The vertical slide of an optical measuring head needs a part that joins four guide blocks and a ball nut's bracket behind it to the head plate in front. Positions are across and up from its middle. The blocks are centred at ±50 mm, at -55 and +45 mm, each with a seat 34 mm wide and 39.4 mm high, and M4 threads 5 mm deep on a 26 mm square. The bracket has M4 threads at ±18 mm, at +1 and +19 mm, and 4 mm dowels at ±18, +10 mm. The head plate, 12 mm thick and flat against the front, brings M6 x 20 screws at ±56, -10 mm and ±50, +73 mm, and is placed by 6 mm dowels at ±22, -30 mm. Head and slide weigh about 9 kg, with the optical axis 69 mm ahead of the front face. 300 a year.

Everything bolts to one of two flat faces, so this is a plain slab: 6061 plate, milled to 142 x 170 x 10 mm and anodised. The outline covers the seats of the four blocks. Aluminium keeps the moving mass low, at about 0.63 kg.

The thickness follows from the screws. The M4 heads must vanish under the head plate, so they are sunk 4.2 mm. That leaves 5.8 mm under the head, and an M4 x 10 then enters the block by 4.2 mm and can't bottom in its 5 mm thread. The head's M6 screws use 8 mm of the 10 mm thread and don't come out behind.

The head hangs 79 mm ahead of the blocks, with 88 N x 79 mm = 7 N m, which they take over 100 mm as about 70 N.

Both sets of dowels are pressed into this plate. A head taken off for service goes back to its place.

CAD program (build123d, mm):

```python
"""Z plate, placed as in the machine: x across, z up, the front toward -Y. Its middle is at x = 0, z = 1175, and its front face at y = -131."""

from types import SimpleNamespace as Spec
from build123d import *

X = Vector(1, 0, 0)
Y = Vector(0, 1, 0)
SIDES = (-1, 1)
CUT = Mode.SUBTRACT
LOW = (Align.CENTER, Align.CENTER, Align.MIN)
CLEAR = {2.5: 2.9, 3: 3.4, 4: 4.5, 5: 5.5, 6: 6.6, 8: 9, 10: 11}
SINK = {2.5: 5, 3: 6.5, 4: 8, 5: 10, 6: 11, 8: 15}
DOWEL_TIGHT = -0.02
RAIL_20 = Spec(w=20, h=17.5, waist=14.6, m=5, sink=8.5, top=30, gap=4.6, block=(77.5, 44), steel=50.5, holes=(36, 32), tap=5, deep=6)
RAIL_15 = Spec(w=15, h=15, waist=11, m=4, sink=5.3, top=28, gap=4.3, block=(61.4, 34), steel=39.4, holes=(26, 26), tap=4, deep=5)
BRIDGE_Y = 22
BRIDGE = (80, 120)
BRIDGE_FRONT = BRIDGE_Y - BRIDGE[0] / 2
X_FACE = BRIDGE_FRONT - 15
CARRIAGE_Y = (X_FACE - RAIL_20.top - 30, X_FACE - RAIL_20.top)
Z_RAIL_X = 50
Z_BLOCK_ZS = (1120, 1220)
Z_NUT_Z = (1170, 1200)
Z_PLATE_Y = (CARRIAGE_Y[0] - RAIL_15.top - 10, CARRIAGE_Y[0] - RAIL_15.top)
Z_NUT_SCREWS, Z_NUT_PINS = [(x, z) for x in (-18, 18) for z in (1176, 1194)], [(x, sum(Z_NUT_Z) / 2) for x in (-18, 18)]
HEAD_SCREWS = [(s * x, z) for s in SIDES for x, z in ((56, 1165), (50, 1248))]
HEAD_PINS = [(x, 1145) for x in (-22, 22)]


def plane(point, way, across=None):
    return Plane(origin=Vector(point), z_dir=way, x_dir=across or (Y if abs(way.X) > 0.9 else X))


def facing(point, way, across=None):
    return plane(point, way, across).location


def on_y(y, spots):
    return [Vector(x, y, z) for x, z in spots]


def front(y):
    """Sketch plane with x and z as its axes; its normal points to the front."""
    return Plane.XZ.offset(-y)


def both(half):
    return -half, half


def about(middle, size):
    return middle - size / 2, middle + size / 2


def grid(middle, pitch):
    return [(a, b) for a in about(middle[0], pitch[0]) for b in about(middle[1], pitch[1])]


def pad(base, spots, size, r, depth, mode=Mode.ADD):
    """Rounded rectangles, raised along the plane's normal (sunk, if depth is negative)."""
    with BuildSketch(base) as shape:
        with Locations(*spots):
            RectangleRounded(*size, r) if r else Rectangle(*size)
    extrude(shape.sketch, depth, dir=base.z_dir, mode=mode)


def boss(points, way, d, length, mode=Mode.ADD):
    with Locations(*[facing(p, way) for p in points]):
        Cylinder(d / 2, length, align=LOW, mode=mode)


def drill(points, face, d, depth):
    """Holes into the face that looks along `face`."""
    boss(points, -face, d, depth, CUT)


def counterbore(points, face, m, sink, depth):
    drill(points, face, CLEAR[m], depth)
    drill(points, face, SINK[m], sink)


Z_BLOCKS = [(x, z) for x in both(Z_RAIL_X) for z in Z_BLOCK_ZS]

face, t = Z_PLATE_Y[0], Z_PLATE_Y[1] - Z_PLATE_Y[0]
with BuildPart() as plate:
    pad(front(face), [(0, 1175)], (142, 170), 4, -t)
    counterbore(on_y(face, [p for at in Z_BLOCKS for p in grid(at, RAIL_15.holes)] + Z_NUT_SCREWS), -Y, 4, 4.2, t)
    drill(on_y(face, HEAD_SCREWS), -Y, 6, t)
    drill(on_y(face, HEAD_PINS), -Y, 6 + DOWEL_TIGHT, t)
    drill(on_y(face, Z_NUT_PINS), -Y, 4 + DOWEL_TIGHT, t)

result = plate.part
```
